- Job: the upper front edge of a welded box on a patio bar cart. The closed lid rests on it through rubber pads.
- Datum: the rail's middle, along its length.
- Ends: at each end it meets a 15 mm square end rail with a 45 degree cut. The outer corners lie 444.5 mm from the middle.
- Below: 15 mm square corner uprights, centred at 437 mm each way.
- Behind: two 15 mm square inner rails butt against it at 370 mm each way.
- Front: a 0.5 mm wall sheet is spot-welded to the outer face and needs a flat about 13 mm high.
- Load: 240 N down from a pad at 360 mm each way, with everything standing along the lid's front edge.
- Outdoors, with splashes; kept dry in winter.
- 2,000 a year.

The pads press 77 mm from the uprights, so the rail sees 240 x 77 = 18,500 N·mm between them. A stock S235 tube, 15 x 15 x 0.7 mm, has a section modulus of 177 mm³. That gives 104 MPa against a yield of 235, without counting the help of the wall sheet.

The 15 mm square matches its neighbours, so all faces come flush. Corner radii of 1 mm leave 13 mm of flat for the spot welds.

The tube is sawn to 889 mm over its long side, with a 45 degree mitre at each end. The mitres close the box's corners and leave no open tube for water to enter. There are no holes: sheet, uprights and inner rails are all welded on, and the pads need only a plain top face. Powder coat follows after welding.

The model, in FreeCAD:

```python
"""Top front rail."""

import FreeCAD as App
import Part
from FreeCAD import Vector

TUBE = 15
TUBE_R = 1                                       # corner radius of stock tube
WALL = 0.7
SKIN = 0.5
LID_L = 900
OVERHANG = 5
BOX_L = LID_L - 2 * OVERHANG
FRAME_L = BOX_L - 2 * SKIN
length = FRAME_L
w = TUBE
h = TUBE
wall = WALL


def rounded_bar(bar_w, bar_h, radius):
    """Bar along X, centred on the origin, with its long edges rounded."""
    bar = Part.makeBox(2 * length, bar_w, bar_h, Vector(-length, -bar_w / 2, -bar_h / 2))
    long_edges = [e for e in bar.Edges if e.Length > length]
    return bar.makeFillet(radius, long_edges)


bore = rounded_bar(w - 2 * wall, h - 2 * wall, TUBE_R - wall)
tube = rounded_bar(w, h, TUBE_R).cut(bore)

# 45 degree mitres, full length along the -Y face
outline = Part.makePolygon([
    Vector(-length / 2 - w / 2, -w, -h),
    Vector(length / 2 + w / 2, -w, -h),
    Vector(length / 2 - 3 * w / 2, w, -h),
    Vector(-length / 2 + 3 * w / 2, w, -h),
    Vector(-length / 2 - w / 2, -w, -h),
])
mitred = Part.Face(outline).extrude(Vector(0, 0, 2 * h))

result = tube.common(mitred)
Part.show(result)
```
